The cables of a robot arm rise through the middle of its turning joint, which is full of grease. This part keeps the two apart. It stands still while the arm turns round it at up to 110° a second. Heights are in mm above the floor.
- Held in the base: a bore of Ø100 from 197 to 232, with a flat face round it at 232.
- Round it: a turning gear sleeve, bore Ø106, from 272 to 358.
- Above: a lip seal for a Ø100 shaft, from 378 to 390, in the turning deck whose top is at 396.
- Inside: two cable bundles, 37 and 20 across, side by side. A plastic bell-mouth bush, 20 deep and with a 1.5 wall, is pressed into each end.
- No grease may reach the cables.
- 3,000 a year.

The seal and the gear sleeve settle the outside. It is Ø100 where the lip runs, which leaves 3 mm all round inside the sleeve. A bore of 90 mm leaves 87 inside the bushes, against 57 for the two bundles together, and a wall of 5 mm.

The lower end is turned to 100.09 and pressed into the base. That fit holds the tube and closes the grease's way down, with no screws or extra seal. A collar of Ø110 lands on the base's face at 232 and sets the height. It ends at 262, 10 mm below the turning sleeve. The top stands at 402, clear of the deck.

It is turned from thick-walled C45 tube. Because of the collar, 45% of even a 110 × 90 tube is cut away, but solid bar would lose 82%. The lip rubs at only 1.92 · 0.05 = 0.1 m/s, so the surface can stay unhardened. A chamfer of 1.5 mm leads the tube into the base. The same chamfer at the top would be too short for the seal: it would end at Ø97, where a lip for a Ø100 shaft needs Ø94.5 or less. The lip could catch and tear as the deck is lowered, and then grease would reach the cables. So the top has an outside taper at 30° to the axis, down to Ø94 over 5.2 mm, and an inner chamfer of only 0.5 mm, which leaves a flat of 1.5 mm for the bush. The taper starts at 396.8, above the seal.

CAD program (build123d, mm):

```python
"""Cable tube."""

import math
from collections import namedtuple
from build123d import *

Holes = namedtuple("Holes", "name way level places d depth thread sink ream wide broken", defaults=(0, 0, False, 0, False))  # wide: of a sink that isn't the screw head's
Mouths = namedtuple("Mouths", "name way level places d")  # the broken edges of round openings
Seat = namedtuple("Seat", "name way level at r cored height")  # a bore with a floor and a lead-in chamfer
Pad = namedtuple("Pad", "name way level low high height")  # a faced rectangle
Reducer = namedtuple("Reducer", "rim flange pilot back nose end hub start out bore mouth case_seal hub_seal")
Bevel = namedtuple("Bevel", "module teeth mate face front back hub bore key")
Key = namedtuple("Key", "width length proud height")


def polar(r, angle, at=(0, 0)):
    return at[0] + r * math.cos(math.radians(angle)), at[1] + r * math.sin(math.radians(angle))


def ring(r, count, first=0, at=(0, 0), omit=()):
    return [polar(r, first + 360 * k / count, at) for k in range(count) if k not in omit]


def rect(u0, v0, u1, v1, r=0):
    return [(u0, v0, r), (u1, v0, r), (u1, v1, r), (u0, v1, r)]


PITCH = {4: 0.7, 5: 0.8, 6: 1, 8: 1.25, 10: 1.5, 12: 1.75, 16: 2, 27: 2}  # M27 is the fine thread
CLEAR = {4: 4.5, 5: 5.5, 6: 6.6, 8: 9, 10: 11, 12: 13.5, 16: 17.5, 20: 24}
COUNTERBORE = {6.6: 11, 9: 15, 11: 18, 13.5: 20, 17.5: 26, 24: 40}


def tapped(name, way, level, places, d, thread):
    """Tapped holes, drilled three pitches deeper than the thread."""
    return Holes(name, way, level, places, d, thread + 3 * PITCH[d], thread)


def cleared(name, way, level, places, d, depth, sink=0):
    return Holes(name, way, level, places, CLEAR[d], depth, sink=sink)


def gauge_hole(way, level, at):
    """One of a pair across a joint: a two-pin gauge drops into both at the axis's zero, for mastering"""
    return Holes("gauge hole", way, level, [at], 6, 6, ream=True)


def stepped(outside, inside=(), lead=0.5):
    """A turned outline from runs (d, from, to) outside and inside; every outer corner has a chamfer."""
    corners = [(d / 2, z) for d, *ends in outside for z in ends]
    corners += [(d / 2, z) for d, *ends in inside for z in ends][::-1] or [(0, corners[-1][1]), (0, corners[0][1])]
    profile = []
    for a, b, c in zip(corners[-1:] + corners, corners, corners[1:] + corners[:1]):
        size = min(lead, 0.4 * math.dist(a, b), 0.4 * math.dist(b, c))
        if b[0] and size > 0.3 and (b[0] - a[0]) * (c[1] - b[1]) > (b[1] - a[1]) * (c[0] - b[0]):
            profile += [tuple(b[k] + size * (p[k] - b[k]) / math.dist(p, b) for k in (0, 1)) for p in (a, c)]
        else:
            profile.append(b)
    return profile


SHOULDER = (-312, 670)  # J2 ahead of J1 and over the floor
FOREARM_LENGTH = 1280
CENTRE = (0, 0)
LEAD = 0.8  # lead-in of bored seats
BREAK = 0.4
PAD_CORNER = 25
TIGHT, SNUG, PLAY, EASY = 0.03, 0.012, 0.04, 0.14  # on the shaft: press fit, k5 seat of a bearing or keyed gear, close and easy spigot
RING_GRIP, END_PLAY, FLOAT = 0.011, 0.2, 0.5  # under size round a pressed outer ring; at a thrust bearing; for the forearm's growth when warm
J1_REDUCER = Reducer(225, 36, 186, 52, 225, 36, 168, -52, 50, 67, 67, 193.5, 161.5)
J2_REDUCER = Reducer(192, 26, 163, 64, 192, 26, 150, -64, 68, 30, 30, 167.5, 66.5)
J4_REDUCER = Reducer(120, 58, 90, 5, 120, 58, 99, 6, 66, 36, 31 - RING_GRIP / 2, 96.5, 66.5)
J6_REDUCER = Reducer(102, 15, 72, 0, 96, 48, 76, 3, 53, 20, 25, 0, 31.5)
J6_HUB_SCREWS = ring(50, 12, 15)
TOOL_SCREWS, TOOL_DOWEL, TOOL_RECESS = ring(62.5, 6, 30), (62.5, 0), 80  # ISO 9409-1-125-6-M10, recess H7
J1_FACE = 282  # the turret's underside
J1_FLOOR = J1_FACE - J1_REDUCER.out
CUP, CUP_WALLS, CUP_LENGTH, CUP_END = 40, (2.8, 4), 82, 10  # walls: at the mouth and at the floor
CUP_ROOM = [(0, CUP_LENGTH - CUP_END), (CUP / 2 - CUP_WALLS[1], CUP_LENGTH - CUP_END), (CUP / 2 - CUP_WALLS[0], BREAK), (CUP / 2 - CUP_WALLS[0] + BREAK, 0)]
TUBE, TUBE_BORE, TUBE_ENDS = 100, 90, (196, 402)
# A taper at 30 degrees to the axis opens the seal's lip; inside it are the bush's flat and a small chamfer
TUBE_TOP = [(TUBE / 2, TUBE_ENDS[1] - 5.2), (TUBE / 2 - 3, TUBE_ENDS[1]), (TUBE_BORE / 2 + 0.5, TUBE_ENDS[1]), (TUBE_BORE / 2, TUBE_ENDS[1] - 0.5)]
J2_FACE = 72
TRUNNION = (395, 670)
BALANCER_X = 160
PIN, PIN_HEAD, PIN_SCREWS = 45, 82, ring(32, 4, 45)
HUB_FACE = 272
HUB_SIDE = J2_FACE + J2_REDUCER.flange + 2
CRANK = (200, 0)
CASE_R = 146
COVER_PILOT, COVER_THICK, BALANCER_SCREWS = 116, 24, ring(131, 10, 0)
ROD = 40
ROD_THREAD = (27, PITCH[27])
ROD_GROUND = ROD - EASY  # leaves room for its chrome, and for the front bush to close as the guide tube is pressed in
EYE_NECK = 90
PISTON_HOME, PISTON_THICK, PISTON_HUB = -114, 16, 24  # home: the springs' seat with the lower arm upright
SPRINGS = {"Outer": (228, 23, 7.5, 0), "Inner": (174, 18, 10, 8)}  # outside diameter, wire, active coils, its step on the piston
SPRING_PILOT = 135
GUIDE, GUIDE_ENDS, ROD_BUSH = 56, (-190, 44), 40  # a tube in the cover carries the rod in two bushes, against the springs' tilt
ROD_HOME = TRUNNION[0] - SHOULDER[0] - CRANK[0]
ROD_LENGTH = ROD_HOME - EYE_NECK - PISTON_HOME - PISTON_HUB
J4_FACE = 900
SPUR = 2  # module of the wrist's spur gears
WRIST_BACK = J4_FACE + J4_REDUCER.out - FOREARM_LENGTH
J5_FACE = -44
WRIST_SIDE = 102
CARTRIDGE_SEATS = [(80, WRIST_BACK + 22, -266), (79, -131, -88)]
CARTRIDGE_FLOOR, CARTRIDGE_NOSE = CARTRIDGE_SEATS[0][1], CARTRIDGE_SEATS[1][2]
COLLAR, COLLAR_THICK, BEVEL_SPACER, CARTRIDGE_SCREWS = 108, 8, 6, ring(48, 6)
COLLAR_BACK = CARTRIDGE_FLOOR - BEVEL_SPACER - COLLAR_THICK
CROSS_BEARING = 45
TOOL_FLANGE = 16
TRAIN = (29, 36, 53)  # side pinion, idler and J6 input wheel
IDLER_X = -SPUR * (TRAIN[1] + TRAIN[2]) / 2
SIDE_X = IDLER_X - SPUR * (TRAIN[0] + TRAIN[1]) / 2
CAP_BORE, CAP_SCREWS, CAP_THICK = 60, ring(70.5, 6), 6
SPACER = 20
ADAPTER_PILOT = 63
BEARINGS = {"6003": (17, 35, 10), "6203": (17, 40, 12), "6403": (17, 62, 17), "6006": (30, 55, 13), "6007": (35, 62, 14), "6011": (55, 90, 18)}
MITRE_KEY = Key(5, 22, 2, 5)
LARGE_KEY = Key(10, 28, 2.3, 6)
J6_WHEEL_AT = 260
THRUST_BEARING = (17.1, 30, 4)
SHIM = (17.1, 24, 1)
CIRCLIPS = {17: (16.2, 1, 2.3), 35: (33, 1.5, 3.9)}  # DIN 471: groove diameter, thickness, breadth; the groove is 0.1 wider
MITRE = Bevel(2.5, 20, 20, 10, 20, 45, 34, 17, MITRE_KEY)
J5_BEVEL_PINION = Bevel(3, 24, 48, 20, 55.5, 95, 48, 35, LARGE_KEY)
J5_BEVEL_WHEEL = Bevel(3, 48, 24, 20, 30.5, 52, 54, 35, LARGE_KEY)
NECK_BEARINGS = (-202, -J5_BEVEL_PINION.back - BEARINGS["6007"][2])
SPLINE_MODULE = 0.8
SPLINES = {35: (41, 16, 9), 17: (19, 14, 8)}
J5_SHAFT_END, J6_SHAFT_END = 993, 1020
BEVEL_SHAFT, MITRE_SHAFT_BACK = (-228, -MITRE.back - THRUST_BEARING[2] - END_PLAY / 2), -258
REAR_THRUST = BEVEL_SHAFT[0] - END_PLAY / 2 - THRUST_BEARING[2]
SPLINED = {"J5 shaft": (35, J5_SHAFT_END, -1), "J5 bevel shaft": (35, BEVEL_SHAFT[0], 1), "J6 shaft": (17, J6_SHAFT_END, -1), "J6 mitre shaft": (17, MITRE_SHAFT_BACK, 1)}  # size, end, way inward
SHOULDERS = {name: end + s * sum(SPLINES[size][1:]) for name, (size, end, s) in SPLINED.items()}
SLEEVES = {  # size, bore, outside diameter, ends: each floats between the shoulders of its two shafts
    f"{axis} spline sleeve": (size, bore, outside, SHOULDERS[f"{axis} shaft"] - FOREARM_LENGTH + FLOAT, SHOULDERS[f"{axis} {kind} shaft"] - FLOAT)
    for axis, kind, size, bore, outside in (("J5", "bevel", 35, 32, 45), ("J6", "mitre", 17, 15, 25))}
CLIP_GROOVES = {  # size, the face that the circlip holds, the side on which it lies
    "J5 bevel shaft": [(35, -J5_BEVEL_PINION.front, 1)],
    "J6 mitre shaft": [(17, -MITRE.front, 1), (17, REAR_THRUST - SHIM[2], -1)],
    "Cross shaft": [(17, SIDE_X + MITRE.front, -1), (17, CROSS_BEARING + BEARINGS["6403"][2], 1)],
    "Side shaft": [(17, MITRE.front, -1)],
    "Idler pin": [(17, 13, 1)],
    "J5 input gear": [(35, J5_BEVEL_WHEEL.front + J5_FACE, -1)],
    "J6 shaft": [(17, J6_WHEEL_AT, -1)],
}


def grooves(name):
    """Each groove for a circlip or a hob's run-out, as its diameter and its two ends."""
    found = [(CIRCLIPS[size][0], face, face + side * (CIRCLIPS[size][1] + 0.1)) for size, face, side in CLIP_GROOVES.get(name, [])]
    if name in SPLINED:
        size, end, s = SPLINED[name]
        found.append((round(SPLINE_MODULE * (SPLINES[size][0] - 2.75), 1), end + s * SPLINES[size][1], SHOULDERS[name]))
    return [(d, *sorted(ends)) for d, *ends in found]


NIPPLE_SEAT, TRUNNION_PIN_LENGTH, EYE_ON_PIN = 2, 56, BALANCER_X - HUB_FACE - 2
PIN_HOLES = [cleared("keeper screws", "+Z", 10, PIN_SCREWS, 6, 11, 4), Seat("nipple recess", "+Z", NIPPLE_SEAT, CENTRE, 14, 0, 10 - NIPPLE_SEAT)]
GREASE_WAY = tapped("grease way", "+Z", NIPPLE_SEAT, [CENTRE], 10, 10)
CRANK_PIN_LENGTH = HUB_FACE - HUB_SIDE - 4
TURNED = {
    "Cable tube": (stepped([(TUBE + 0.09, TUBE_ENDS[0], J1_FLOOR), (110, J1_FLOOR, J1_FLOOR + 30), (TUBE, J1_FLOOR + 30, TUBE_ENDS[1])], [(TUBE_BORE, *TUBE_ENDS)], 1.5), []),
    "Balancer cover": (stepped([(SPRING_PILOT, -18, -6), (2 * COVER_PILOT - EASY, -6, 0), (2 * CASE_R - 4, 0, COVER_THICK), (84, COVER_THICK, 44)], [(GUIDE, -18, 44)], 1),
                       [cleared("cover screws", "+Z", COVER_THICK, BALANCER_SCREWS, 12, COVER_THICK + 1, 9), Holes("vent", "+Z", COVER_THICK, [(0, -56)], 6, 43)]),
    "Guide tube": (stepped([(GUIDE, GUIDE_ENDS[0], GUIDE_ENDS[0] + 5), (60, GUIDE_ENDS[0] + 5, -18), (GUIDE + 0.08, -18, GUIDE_ENDS[1])],
                           [(ROD + 4, GUIDE_ENDS[0], GUIDE_ENDS[0] + ROD_BUSH), (ROD + 2, GUIDE_ENDS[0] + ROD_BUSH, GUIDE_ENDS[1] - ROD_BUSH), (ROD + 4, GUIDE_ENDS[1] - ROD_BUSH, GUIDE_ENDS[1])], 1), []),
    "Piston": (stepped([(228, -PISTON_THICK, 0), (179, 0, SPRINGS["Inner"][3]), (SPRING_PILOT, SPRINGS["Inner"][3], PISTON_HUB)], [(ROD_THREAD[0], -PISTON_THICK, PISTON_HUB)], 1), []),
    "Balancer rod": (stepped([(ROD_THREAD[0], -40, -7), (24, -7, 0), (ROD_GROUND, 0, ROD_LENGTH), (24, ROD_LENGTH, ROD_LENGTH + 7), (ROD_THREAD[0], ROD_LENGTH + 7, ROD_LENGTH + 36)], lead=1), []),
    "Crank pin": (stepped([(PIN - PLAY, -CRANK_PIN_LENGTH, 0), (PIN_HEAD, 0, 10)], lead=1),  # its grease comes out between the two bushes, on the side without load
                  [*PIN_HOLES, GREASE_WAY._replace(depth=NIPPLE_SEAT - EYE_ON_PIN + 1), Holes("grease way", "-X", -PIN / 2, [(0, EYE_ON_PIN)], 4, PIN / 2)]),
    "Trunnion pin": (stepped([(PIN - PLAY, -TRUNNION_PIN_LENGTH, 0), (PIN_HEAD, 0, 10)], lead=1), [*PIN_HOLES, GREASE_WAY._replace(depth=NIPPLE_SEAT + TRUNNION_PIN_LENGTH + 1)]),
    "Crush cup": (stepped([(CUP, 0, CUP_LENGTH)])[:-1] + CUP_ROOM,
                  [tapped("crush cup screw", "+Z", CUP_LENGTH, [CENTRE], 8, CUP_END + 3)]),
    "Bearing cartridge": (stepped([(COLLAR, COLLAR_BACK, COLLAR_BACK + COLLAR_THICK), (CARTRIDGE_SEATS[0][0] - PLAY, COLLAR_BACK + COLLAR_THICK, CARTRIDGE_SEATS[0][2]),
                                   (CARTRIDGE_SEATS[1][0] - PLAY, CARTRIDGE_SEATS[0][2], CARTRIDGE_NOSE)], [(54, COLLAR_BACK, NECK_BEARINGS[0]), (BEARINGS["6007"][1], NECK_BEARINGS[0], CARTRIDGE_NOSE)]),
                          [cleared("cartridge screws", "-Z", COLLAR_BACK, CARTRIDGE_SCREWS, 6, COLLAR_THICK + 1), tapped("jacking holes", "-Z", COLLAR_BACK, ring(48, 2, 90), 6, COLLAR_THICK + 2)]),
    "Bearing spacer": (stepped([(61.9, 0, WRIST_SIDE - CROSS_BEARING - 17.1)], [(53, 0, WRIST_SIDE - CROSS_BEARING - 17.1)]), []),
    "Bevel spacer": (stepped([(COLLAR, 0, BEVEL_SPACER)], [(CARTRIDGE_SEATS[0][0] + 0.5, 0, BEVEL_SPACER)]),  # faced to set the mesh
                     [cleared("cartridge screws", "+Z", BEVEL_SPACER, CARTRIDGE_SCREWS, 6, BEVEL_SPACER + 1)]),
    **{name: (stepped([(outside, *ends)], [(bore, *ends)]), []) for name, (_, bore, outside, *ends) in SLEEVES.items()},
    "Idler pin": (stepped([(12 + TIGHT, -13, 0), (22, 0, 3), (17 - SNUG, 3, 16)]), []),
    "Wrist cap": (stepped([(2 * CAP_BORE + 2 - EASY, -8, 0), (152, 0, CAP_THICK)], [(108, -8, -3), (0, -3, CAP_THICK)], 1),
                  [cleared("cap screws", "+Z", CAP_THICK, CAP_SCREWS, 5, CAP_THICK + 1), tapped("grease port", "+Z", CAP_THICK, [CENTRE], 8, 12)]),
    "Tool flange": (stepped([(2 * J6_REDUCER.mouth - PLAY, -TOOL_FLANGE - 4, -TOOL_FLANGE), (160, -TOOL_FLANGE, 0)], [(0, -TOOL_FLANGE - 4, -8), (TOOL_RECESS, -8, 0)], 1),  # ISO 9409-1-125-6-M10
                    [cleared("J6 carrier screws", "+Z", 0, J6_HUB_SCREWS, 8, TOOL_FLANGE + 1, 8.5), tapped("tool screws", "+Z", 0, TOOL_SCREWS, 10, TOOL_FLANGE + 3), Holes("dowel hole", "+Z", 0, [TOOL_DOWEL], 10, TOOL_FLANGE + 2, ream=True),
                     gauge_hole("+X", 80, (0, -TOOL_FLANGE / 2))]),
    "Tool spacer": (stepped([(TOOL_RECESS - PLAY, -5, 0), (150, 0, SPACER), (ADAPTER_PILOT - PLAY, SPACER, SPACER + 5)], [(40, -5, SPACER + 5)], 1),
                    [cleared("tool screws", "+Z", SPACER, TOOL_SCREWS, 10, SPACER + 1), Holes("dowel hole", "+Z", SPACER, [TOOL_DOWEL], 10, SPACER + 2, ream=True)]),
}
CUT = Mode.SUBTRACT


def spot(axis, level, at=CENTRE):
    u, v = at[:2]
    return Vector({"X": (level, u, v), "Y": (u, level, v), "Z": (u, v, level)}[axis[-1]])


def toward(way):
    return spot(way, -1 if way[0] == "-" else 1)


def seat(way, level, at=CENTRE):
    """The place of what stands on a face, with its z out of the face."""
    return Plane(spot(way, level, at), x_dir=spot(way, 0, (1, 0)), z_dir=toward(way)).location


def corners(points):
    """Each corner of an outline as one point, or as the start, middle and end of its arc."""
    flat, out = [Vector(*p[:2]) for p in points], []
    for a, b, c, p in zip(flat[-1:] + flat, flat, flat[1:] + flat[:1], points):
        if len(p) < 3 or not p[2]:
            out.append([b])
            continue
        u, v = (a - b).normalized(), (c - b).normalized()
        half = math.radians(u.get_angle(v)) / 2
        out.append([b + u * (p[2] / math.tan(half)), b + (u + v).normalized() * (p[2] / math.sin(half) - p[2]), b + v * (p[2] / math.tan(half))])
    return [[(q.X, q.Y) for q in corner] for corner in out]


def sketch(axis, level, points):
    turns = [[spot(axis, level, q) for q in corner] for corner in corners(points)]
    edges = []
    for here, after in zip(turns, turns[1:] + turns[:1]):
        if len(here) == 3:
            edges.append(Edge.make_three_point_arc(*here))
        if (after[0] - here[-1]).length > 1e-6:
            edges.append(Edge.make_line(here[-1], after[0]))
    return Face(Wire(edges))


def spun(profile):
    return Solid.revolve(sketch("Y", 0, profile), 360, Axis.Z)


def barrel(axis, profile, at=CENTRE, mode=Mode.ADD):
    """Revolves an outline of (radius, level) about an axis."""
    add(spun(profile).moved(seat(axis, 0, at)), mode=mode)


def boss(axis, start, end, r, at=CENTRE, bore=0, mode=Mode.ADD):
    barrel(axis, rect(bore, start, r, end), at, mode)


def core_drill(d):
    return round(d - PITCH[d] + 0.01, 1)


def countersink(d):
    return [(d / 2 + BREAK + 0.5, 0.5), (d / 2, -BREAK)]


def drilled(c):
    runs = [(c.wide or COUNTERBORE[c.d], c.sink)] if c.sink else []
    runs += [(c.d, c.thread), (core_drill(c.d), c.depth)] if c.thread else [(c.d, c.depth)]
    wall = [p for (d, z), (_, above) in zip(runs, [(0, -0.5), *runs]) for p in ((d / 2, -above), (d / 2, -z))]
    mouth = countersink(runs[0][0]) if c.broken else wall[:1]
    return spun([(0, 0.5), *mouth, *wall[1:], (0, -c.depth - 0.18 * runs[-1][0])])


def machine(cuts):
    """Cuts faces and seats one by one, then all holes."""
    drills = []
    for c in cuts:
        if isinstance(c, Holes):
            drills += [drilled(c).moved(seat(c.way, c.level, at)) for at in c.places]
        elif isinstance(c, Mouths):
            add([spun([(0, 0.5), *countersink(c.d), (0, -BREAK)]).moved(seat(c.way, c.level, at)) for at in c.places], mode=CUT)
        elif isinstance(c, Pad):
            extrude(sketch(c.way, c.level, rect(*c.low, *c.high, PAD_CORNER)), c.height + 0.5, toward(c.way), mode=CUT)
        else:
            mouth = [(c.r, c.height - LEAD), (c.r + LEAD + 0.5, c.height + 0.5)] if isinstance(c, Seat) else [(c.r, c.height + 0.5)]
            inner = 0 if isinstance(c, Seat) else c.cored
            add(spun([(inner, 0), (c.r, 0), *mouth, (inner, c.height + 0.5)]).moved(seat(c.way, c.level, c.at)), mode=CUT)
    if drills:
        add(drills, mode=CUT)


def cut_grooves(name):
    for d, start, end in grooves(name):
        boss("Z", start, end, d / 2 + 3, bore=d / 2, mode=CUT)


name = "Cable tube"

profile, holes = TURNED[name]
profile[-6:-2] = TUBE_TOP  # in place of the two plain chamfers at the top; the last two points are the bore's lower chamfer
with BuildPart() as part:
    revolve(sketch("Y", 0, profile), Axis.Z)
    cut_grooves(name)
    machine(holes)

result = part.part
```
